- Carries a track sprocket on the end of a drive shaft and gives the shaft seal its running surface.
- Datum: outer face of the shaft's outer bearing; z outward along the shaft, mm.
- Shaft: 35 in diameter, ends at z 56.65, with an M12 thread in its end. Key 10 x 8 x 40 from z 13 to 53, standing 3 out of the shaft.
- Seal: 50 mm bore, z 3 to 11. The bearing housing, 88 in diameter, ends at z 12.
- Sprocket: inner face at z 39.65, 12.7 thick, bore 60, eight M6 screws on a 122 mm circle.
- A 50 mm washer under the shaft's end bolt clamps everything against the bearing.
- Peak torque 280 N m, either way; 3,500 N of track pull at the sprocket.
- Mud and water outside the seal. 200 a year.

Everything here is round about one axis, so I turn the hub from C45 bar and broach the keyway right through. The key presses on 3 mm of hub over 30 mm of straight length: 280 N m / 17.5 mm = 16 kN, or 178 MPa. Mild steel would leave little margin at that pressure with the torque reversing.

The inner end is a 50 mm nose, 16 mm long, with a lead so that the seal's lip is not cut when the hub slides in. A seal wants 30° to the axis at most, and 2 mm in radius over 3 mm would be 34°. The lead is therefore 1.75 mm over 3.75 mm, which is 25°, with its outer edge polished to a 1 mm round once the nose is ground. It ends at z 4, and the seal's main lip runs at about z 5. At the keyway's corners the nose still has 3.6 mm of wall.

The seal runs on this nose. Plain turned C45 would be too soft and too rough for a lip with mud outside it, so the nose is induction-hardened to 55 HRC, 1 mm deep, before the bore is finished and the keyway broached. From the lead to z 13, clear of the shoulder, it is then plunge-ground to 50 mm and Ra 0.2 to 0.8 µm.

The flange is 138 mm across and 12 mm thick, enough for two diameters of M6 thread. Its back stands 15.6 mm from the bearing housing. In front, a 59.94 mm spigot centres the sprocket, so the screws need not.

The hub ends at z 57.65, 1 mm beyond the shaft. The end washer therefore pulls on the hub and not on the shaft.

CAD program (build123d, mm):

```python
"""Sprocket hub. z runs outward along the shaft; the outer face of the outer bearing, the brief's datum, lies at z = HUB_IN = 314."""

import math
from build123d import *

DISC = 12.7
TRACK_Y = 360
SPOKES = 8
BOLT_R = 61
PILOT_D = 60
HUB_FLANGE_D, HUB_FLANGE, HUB_NOSE_D, HUB_NOSE, HUB_PILOT = 138, 12, 50, 16, 18  # the nose is hardened to 55 HRC and ground to Ra 0.2 to 0.8
LEAD, LEAD_RISE, LEAD_R = 3.75, 1.75, 1  # 25 degrees to the axis, to spare the seal's lip
SHAFT_D = 35
MAIN_W = 17
MAIN_GAP = 18
MAIN_Y = 262  # inner face of the inner bearing
HUB_IN = MAIN_Y + 2 * MAIN_W + MAIN_GAP
HUB_FACE = TRACK_Y - DISC / 2
HUB_OUT = HUB_FACE + HUB_PILOT
KEYS = {"inner": (8, 7, 50, 4, 205), "outer": (10, 8, 40, 5, 347)}  # DIN 6885 A: width, height, length, depth in the shaft, z of its middle


def on_circle(r, degrees):
    return r * math.cos(math.radians(degrees)), r * math.sin(math.radians(degrees))


def outline(points, plane=Plane.XY, radius=0):
    """A closed outline as a face, its corners rounded."""
    face = Face(Wire.make_polygon([plane.from_local_coords(p) for p in points]))
    face = face if face.normal_at().dot(plane.z_dir) > 0 else -face
    return face.fillet_2d(radius, face.vertices()) if radius else face


def turned(*profile):
    """A round body about Z from (radius, z) corners."""
    return Solid.revolve(outline(profile, Plane.XZ), 360, Axis.Z)


def hub_bolts():
    return [on_circle(BOLT_R, 360 * (k + 0.5) / SPOKES) for k in range(SPOKES)]


bore, nose, body, flange, back = SHAFT_D / 2, HUB_NOSE_D / 2, PILOT_D / 2 - 0.03, HUB_FLANGE_D / 2, HUB_FACE - HUB_FLANGE
width, height, _, depth, _ = KEYS["outer"]
with BuildPart() as hub:
    add(turned((bore, HUB_IN + 0.8), (bore + 0.8, HUB_IN), (nose - LEAD_RISE, HUB_IN), (nose, HUB_IN + LEAD), (nose, HUB_IN + HUB_NOSE), (body - 1, HUB_IN + HUB_NOSE), (body, HUB_IN + HUB_NOSE + 1), (body, back), (flange - 1, back), (flange, back + 1),
               (flange, HUB_FACE - 1), (flange - 1, HUB_FACE), (body, HUB_FACE), (body, HUB_OUT - 1), (body - 1, HUB_OUT), (bore + 0.8, HUB_OUT), (bore, HUB_OUT - 0.8)))
    fillet([edge for edge in hub.edges() if abs(edge.center().Z - HUB_IN - LEAD) < 0.01], LEAD_R)  # the lead's outer edge, polished after grinding
    Box(bore + height - depth + 0.3, width, HUB_OUT, align=(Align.MIN, Align.CENTER, Align.MIN), mode=Mode.SUBTRACT)  # keyway, DIN 6885
    with Locations([(*p, HUB_FACE) for p in hub_bolts()]):
        Hole(3, HUB_FLANGE)

result = hub.part
```
